The frame ties the motor of a small air pump to its diaphragm head. Datum in mm: motor axis at the rod's plane; x toward the motor, z up.

- Motor: 24.4 across, 22 g, face at x = 5, boss 6 across, two M2 x 4 screws at y = ±8.5. The shaft points to -x.
- Rod: 4 thick, 9 wide at its eye, rising from the shaft. Its 9 mm head moves ±0.8 at z = 18 and tilts 2.5°.
- Diaphragm: flat underside at z = 18, free inside 15 mm diameter, clamped out to 18.4.
- Head plates above it: four 2.2 mm tapping screws at x and y = ±8.3, tips at z = 11.1.
- Housing: two pockets, 8.2 wide (x) and 3.2 high, centred on x = 0, z = 16.5, from y = ±11.1 out to ±14.5.

Loads: 3.4 N on the diaphragm, 58 times a second, and the motor's weight in a 0.9 m fall. 20,000 a year.

The distance from shaft to diaphragm sets the stroke's place in the chamber, so one ABS moulding holds both. It has a 3 mm deck at z = 15 to 18 and a plate of about 2 mm hanging from it for the motor.

The deck's opening is 15 mm, and its upper edge is rounded to 0.5 mm because the diaphragm rolls over it. Lugs 8 mm wide reach to y = ±13.8 and drop into the housing's pockets.

The motor's seat has no draft where the motor bears, so the shaft stays square; a slide in the mould forms it with its holes. Two gussets run from the deck down toward the motor's screws and stiffen the plate against the rod's pull and a fall.

Four bosses, 4.8 mm across, extend below the deck to z = 11. The head screws enter by 6.9 mm, in 1.75 mm pilot holes, while the deck itself stays thin.

CAD program (CadQuery, mm):

```python
"""Pump frame."""

import math
import cadquery as cq

WALL = 2
DRAFT = 0.6
SLOPE = math.tan(math.radians(DRAFT))
PILOT = 1.75
BOSS_D = 4.8
MOTOR_X = 5
MOTOR_BOSS = 6
MOTOR_SCREWS = 17
HEAD_W, HEAD_SCREWS, DECK_Z, DECK_T, DECK_BOSS, LUG_W, LUG_Y = 22, 16.6, 18, 3, 4, 8, 13.8
WORKING_D = 15
GUSSET_T, GUSSET_Y, GUSSET_Z, EDGE_R = 1.6, 9.6, 2.5, 0.5


def turned(*profile):
    """A profile of (radius, z), revolved about z."""
    return cq.Workplane("XZ").polyline(profile).close().revolve(360, (0, 0), (0, 1))


def at_head_screws(body):
    return (
        cq.Workplane("XY")
        .rarray(HEAD_SCREWS, HEAD_SCREWS, 2, 2)
        .eachpoint(lambda loc: body.val().moved(loc))
    )


under = DECK_Z - DECK_T
deck = cq.Workplane("XY", origin=(0, 0, under))
frame = (
    deck.rect(HEAD_W, HEAD_W)
    .extrude(DECK_T)
    .edges("|Z")
    .fillet((HEAD_W - HEAD_SCREWS) / 2)
    .union(deck.rect(LUG_W, 2 * LUG_Y).extrude(DECK_T))
    .cut(deck.circle(WORKING_D / 2).extrude(DECK_T))
    .faces(">Z")
    .edges(cq.selectors.RadiusNthSelector(-1))
    .fillet(EDGE_R)  # the diaphragm rolls over this edge
)

# the motor's plate: its seat stays square
plate = cq.Workplane("XY")
level = 0
for x, z, draft in (
    (MOTOR_X + 0.1, under, 0),
    (MOTOR_X, under - DECK_BOSS, 0.17),
    (MOTOR_X, -MOTOR_BOSS, 0.36),
):
    thick = WALL + 0.3 - draft
    plate = (
        plate.workplane(offset=z - level)
        .moveTo(x - thick / 2, 0)
        .rect(thick, HEAD_W - 2 * draft)
    )
    level = z
frame = frame.union(plate.loft(ruled=True))

# gussets from the deck down to the motor's screws
reach = MOTOR_X + HEAD_SCREWS / 2 - 2.4
for side in (-1, 1):
    gusset = (
        cq.Workplane("XY", origin=(MOTOR_X - 1, side * GUSSET_Y, under))
        .moveTo(-reach / 2, 0)
        .rect(reach, GUSSET_T)
        .workplane(offset=GUSSET_Z - under)
        .moveTo(-0.5 / 2, 0)
        .rect(0.5, GUSSET_T - 0.3)
        .loft(ruled=True)
    )
    frame = frame.union(gusset)

boss = turned(
    (0, under - DECK_BOSS),
    (BOSS_D / 2, under - DECK_BOSS),
    (BOSS_D / 2 + 0.1, under),
    (0, under),
)
pilot = turned(
    (0, DECK_Z),
    (PILOT / 2, DECK_Z),
    (PILOT / 2, under),
    (PILOT / 2 + DECK_BOSS * SLOPE, under - DECK_BOSS),
    (0, under - DECK_BOSS),
)
frame = frame.union(at_head_screws(boss)).cut(at_head_screws(pilot))

motor_holes = (
    cq.Workplane("YZ")
    .circle(MOTOR_BOSS / 2 + 0.05)
    .pushPoints([(-MOTOR_SCREWS / 2, 0), (MOTOR_SCREWS / 2, 0)])
    .circle(1.1)
    .extrude(MOTOR_X)
)
result = frame.cut(motor_holes)
```
